- Job: carry the rating and serial number of a farm drone, readable for its whole life.
- Place: the flat outer side of a frame beam, 70 mm high. Datum: the middle of that side, x forward, y up.
- The beam has two M3 threads at x ±44, y 10, in a 2 mm wall. The button heads are 5.7 mm across.
- Nuts on the beam begin 81 mm aft of the datum; keep clear of them.
- Marking field: at least 80 × 20 mm, unbroken.
- It is hosed down daily and meets fertiliser dust. There is no load beyond its own weight and vibration.
- 20,000 a year.

A flat plate does the whole job, so I blank it from 1 mm 6061-T6 sheet, with both holes pierced in the same tool. Anodising stands up to the washing and takes the marking.

It is 100 × 36 mm. That leaves 6 mm from each screw's centre to the end of the plate, and stays well clear of the nuts aft. The threads lie 10 mm above the middle, so below the screw heads there is an unbroken strip about 25 mm high across the full width, enough for the marking.

The holes are 3.4 mm, which absorbs small errors in the spacing of the beam's threads. Corners have a 3 mm radius so they do not catch a cloth or a hand.

CAD program (CadQuery, mm):

```python
"""Type plate."""

import cadquery as cq

CLEAR_M3 = 3.4
TYPE_PLATE, TYPE_PLATE_T, TYPE_SCREWS = (100, 36), 1, [(side * 44, 10) for side in (1, -1)]

result = (
    cq.Workplane("XY")
    .rect(*TYPE_PLATE)
    .extrude(TYPE_PLATE_T)
    .edges("|Z")
    .fillet(3)
    .cut(cq.Workplane("XY").pushPoints(TYPE_SCREWS).circle(CLEAR_M3 / 2).extrude(TYPE_PLATE_T))
)
```
